Inside a robot's forearm, the harness comes out of a 16.5 mm hole on the roll axis and has to be tied about 36 mm further on, still close to the axis. Behind that tie it twists by 180° each way and tugs sideways with up to 5 N.

There are no spare threads here. The wall round the hole is machined flat, 71 mm across, and carries six M4 bolts on a 62 mm circle; the upper two are at 45° to either side of the vertical, and their clamping may be used. All six must stay open to a driver that comes along the axis. The hole is lined by a plastic sleeve with a 42 mm collar, flush with the wall, which should not be able to creep out. One per robot, 400 a year.

With no threads to spare, the foot goes under the two upper bolts. They are 43.8 mm apart, 21.9 mm above the axis. I laser-cut and bend it from 1.5 mm DC01, which stays hard under a bolt head where plastic would creep.

The foot is a strip 8.4 mm wide, enough for a 7 mm head. With 4 mm corners it just stays inside the 71 mm face. Its lower edge is 17.7 mm from the axis, so it overlaps the sleeve's collar, which reaches 21 mm, and keeps it in.

From the middle an 8 mm stem runs 13 mm toward the axis and bends forward, so it lies about 9 mm above the axis, right beside the harness. It is 46 mm long. The tie sits at 36 mm, and a 26 mm cross bar at the end stops it from sliding off, while leaving the bolts clear. 5 N at 36 mm gives 60 MPa in the stem.

The model, in CadQuery:

```python
"""Tall cable bracket. The origin is on the wall, midway between the two upper bolts and 21.9 above the roll axis; X points down to that axis, Z forward along it."""

import math
import cadquery as cq

RIGHT, LEFT = -1, 1
BOTH = (RIGHT, LEFT)
CLEAR = {2.5: 2.9, 3: 3.4, 4: 4.5, 5: 5.5, 6: 6.6}
GEAR_20 = {"out_circle": 62, "out_angles": (45, 90, 135, 225, 270, 315)}
BRACKET_T, BRACKET_W, BRACKET_H, BRACKET_PITCH, BRACKET_HEEL, BRACKET_STEM, BRACKET_BAR = 1.5, 26, 24, 16, 6, 8, 6
TALL_REACH = 13
TALL_H = 46
TALL_HEEL = 4.2


def circle_of(d, angles):
    return [(d / 2 * math.cos(math.radians(a)), d / 2 * math.sin(math.radians(a))) for a in angles]


J4_TOP_BOLT = circle_of(GEAR_20["out_circle"], GEAR_20["out_angles"])[0]
BRACKET_HOLES = [(0, s * BRACKET_PITCH / 2) for s in BOTH]


def bent_leg(root, t, width, length, way):
    """A strip that leaves a sheet at x = root and turns up (1) or down (-1), inner radius t; length is over the sheet's far face."""
    bend = t / 2 + way * 1.5 * t
    end = t / 2 + way * (length - t / 2)
    c = math.sqrt(0.5)
    return (
        cq.Workplane("XZ")
        .moveTo(root, bend - way * 2 * t)
        .threePointArc((root + 2 * t * c, bend - way * 2 * t * c), (root + 2 * t, bend))
        .lineTo(root + 2 * t, end)
        .lineTo(root + t, end)
        .lineTo(root + t, bend)
        .threePointArc((root + t * c, bend - way * t * c), (root, bend - way * t))
        .close()
        .extrude(width / 2, both=True)
    )


def cable_bracket(reach, height=BRACKET_H, foot=(2 * BRACKET_HEEL, BRACKET_W, 2), holes=BRACKET_HOLES):
    """A foot, an upright stem and a cross bar; the sleeved harness is tied to either."""
    root = reach - 2 * BRACKET_T
    length, width, radius = foot
    stem = cq.Workplane("XY").box(root, BRACKET_STEM, BRACKET_T, centered=(False, True, False))
    bar = (
        cq.Workplane("YZ", origin=(reach - BRACKET_T, 0, height - BRACKET_BAR / 2))
        .rect(BRACKET_W, BRACKET_BAR)
        .extrude(BRACKET_T)
        .edges("|X")
        .fillet(2)
    )
    return (
        cq.Workplane("XY")
        .rect(length, width)
        .extrude(BRACKET_T)
        .edges("|Z")
        .fillet(radius)
        .union(stem)
        .cut(cq.Workplane("XY").pushPoints(holes).circle(CLEAR[4] / 2).extrude(BRACKET_T))
        .union(bent_leg(root, BRACKET_T, BRACKET_STEM, height, 1))
        .union(bar)
    )


half = J4_TOP_BOLT[1]

result = cable_bracket(TALL_REACH, TALL_H, (2 * TALL_HEEL, 2 * (half + TALL_HEEL), 4), [(0, s * half) for s in BOTH])
```
